- Seats a ball bearing, 8 x 16 x 5 mm, behind a sheet-metal ear in a robot's hip or ankle. Eight a year.
- Datum: the ear's rear face, z = 0; z runs away from the ear along the bearing's axis.
- Ear: 1.9 mm sheet with a 14 mm opening and eight 2.7 mm holes on a 22 mm circle. M2.5 x 6 screws come through it.
- The ear stops the outer ring on one side; this part must stop it on the other.
- A 10.4 mm distance ring turns against the inner ring from z = 5 to 6.2.
- Behind that a bracket turns, its face at z = 6.2.
- Radial load up to 235 N; it rocks by up to 45°, slowly.

Everything that matters here is round and must be concentric, so I turn it from 6061-T6 bar. Seat, lip and mounting face come in one chucking, and a jig places the screw circle.

The length is tight. The bearing takes 5 mm and the next bracket turns at 6.2 mm. A lip of 0.7 mm makes the housing 5.7 mm long and leaves 0.5 mm of air. The lip's bore is 14 mm, so it covers 1 mm of the outer ring and stays well clear of the 10.4 mm distance ring. The seat is as deep as the bearing is wide, so the ring is held between lip and ear.

At 28 mm outside, the eight M2.5 threads have 1.75 mm of wall both to the seat and to the rim. The screws reach 4.1 mm into them. A 0.4 mm chamfer leads the bearing in.

CAD program (OpenSCAD, mm):

```openscad
// Bearing housing. z = 0 lies against the ear; the lip and the ear hold the outer ring between them.

$fn = 96;

// Large servo: Dynamixel EX-106+
horn = 28;
circle_d = 22;
screw = 2.5;

horn_holes = 8;
bearing_d = 16;
bearing_w = 5;
housing_w = 5.7;
housing_lip_d = 14;
lead_in = 0.4;
eps = 0.01;

r = horn / 2;
seat = bearing_d / 2;
lip = housing_lip_d / 2;

module horn_spots() {
    for (k = [0 : horn_holes - 1])
        rotate([0, 0, 360 * k / horn_holes])
            translate([circle_d / 2, 0, 0])
                children();
}

module housing() {
    difference() {
        rotate_extrude()
            polygon([
                [seat + lead_in, 0],
                [r - lead_in, 0],
                [r, lead_in],
                [r, housing_w],
                [lip, housing_w],
                [lip, bearing_w],
                [seat, bearing_w],
                [seat, lead_in]
            ]);
        horn_spots()
            translate([0, 0, -eps])
                cylinder(d = screw, h = housing_w + 2 * eps);
    }
}

housing();
```
